A parcel drone stands on two upright frames with its carton between their legs. This is the rear one. Datum: ground level and the aircraft's centre line, seen from the front, right positive.

- Carton: 260 mm wide, from 20 to 142 mm high. It enters from below up to 3 mm off centre.
- Jaw shafts at x = ±141, z = 65 run in flanged bushes, 7.938 mm outside with a 5.6 mm shank. Each takes up to 26 N.
- A 2.5 mm rod turns at x = -156, z = 14.
- M3 screws into posts: x = ±44, z = 167 and 178. Into cross bars: x = ±122, z = 149.1 and 155.7.
- Camera: M3 at x = ±8, z = 174. Switch: 12 mm thread at x = -80, z = 169.
- The body begins at z = 224.
- The frame carries half of 11.6 kg when parked, in the wet.
- 12 a year.

All the interfaces lie in one upright plane, so this is a flat portal routed from sheet. Phenolic laminate is light and does not corrode. At 6 mm it seats the bushes over their whole 5.6 mm shank.

The legs' inner edges stand at x = 134, which gives the carton 4 mm a side, 1 mm more than its error. The shaft's axis is only 7 mm from that edge, so 3 mm of laminate remains beside the bush; its 26 N acts mainly downward, along the leg. Each leg is 42 mm wide, and its foot is rounded at 11 mm.

The beam across the top runs from z = 153 to 184, above the carton, and takes the post, camera and switch holes. It drops to 145 near the legs to leave material round the cross bars' lower screws. On the right, where nothing is mounted, a slot of 50 x 15 mm saves weight. The bush seats are reamed 0.03 mm under size for a press fit, and paint protects the faces.

The model, in CadQuery:

```python
"""Rear frame."""

import cadquery as cq

M3_CLEAR = 3.2
PRESS = 0.03
FRAME_T = 6
LEG_IN, LEG_OUT, LEG_TOP, BEAM_LOW, BEAM_TOP = 134, 176, 199, 153, 184
BEAM_SLOT, BEAM_SLOT_PITCH = (50, 15), 78  # lightening
POST_X = 44
POST_SCREW_ZS = (167, 178)
STRETCHER_X = 122
STRETCHER_Z = 152.4
STRETCHER_TAPS = (-3.3, 3.3)
HAUNCH_Z = 145
SHAFT_X = 141
SHAFT_Z = 65
BUSH_D = 7.938
BUSH_SEAT = BUSH_D - PRESS
ROD_X = 156
ROD_Z = 14
ROD_D = 2.5
CAMERA_PITCH = 16
CAMERA_SCREW_Z = 174
SWITCH_X, SWITCH_Z, SWITCH_D = -80, 169, 12
FRAME_HOLES = [(s * x, z) for s in (1, -1) for x, z in (*((POST_X, z) for z in POST_SCREW_ZS), *((STRETCHER_X, STRETCHER_Z + z) for z in STRETCHER_TAPS))]


def portal():
    """Outline of a carrier frame in x and height, with the holes that both frames have."""
    right = [(STRETCHER_X - 17, BEAM_LOW), (STRETCHER_X - 5, HAUNCH_Z), (LEG_IN, HAUNCH_Z), (LEG_IN, 0), (LEG_OUT, 0), (LEG_OUT, LEG_TOP - 14), (LEG_OUT - 8, LEG_TOP), (LEG_IN + 3, LEG_TOP), (LEG_IN - 3, BEAM_TOP)]
    return (
        cq.Workplane("XY")
        .polyline(right + [(-x, z) for x, z in reversed(right)])
        .close()
        .extrude(FRAME_T)
        .edges("|Z")
        .filter(lambda e: e.Center().y < 1)
        .fillet(11)
        .edges("|Z")
        .filter(lambda e: e.Center().y > HAUNCH_Z - 1)
        .fillet(5)
        .faces(">Z")
        .workplane(origin=(0, 0, 0))
        .pushPoints([(-SHAFT_X, SHAFT_Z), (SHAFT_X, SHAFT_Z)])
        .hole(BUSH_SEAT)
        .pushPoints([(-ROD_X, ROD_Z)])
        .hole(ROD_D + 0.2)
        .pushPoints(FRAME_HOLES)
        .hole(M3_CLEAR)
    )


# lightening slot, arming switch and camera
frame = (
    portal()
    .faces(">Z")
    .workplane(origin=(0, 0, 0))
    .pushPoints([(BEAM_SLOT_PITCH, (BEAM_LOW + BEAM_TOP) / 2)])
    .slot2D(*BEAM_SLOT)
    .cutBlind(-FRAME_T)
    .pushPoints([(SWITCH_X, SWITCH_Z)])
    .hole(SWITCH_D + 0.2)
    .pushPoints([(-CAMERA_PITCH / 2, CAMERA_SCREW_Z), (CAMERA_PITCH / 2, CAMERA_SCREW_Z)])
    .hole(M3_CLEAR)
)

result = frame
```
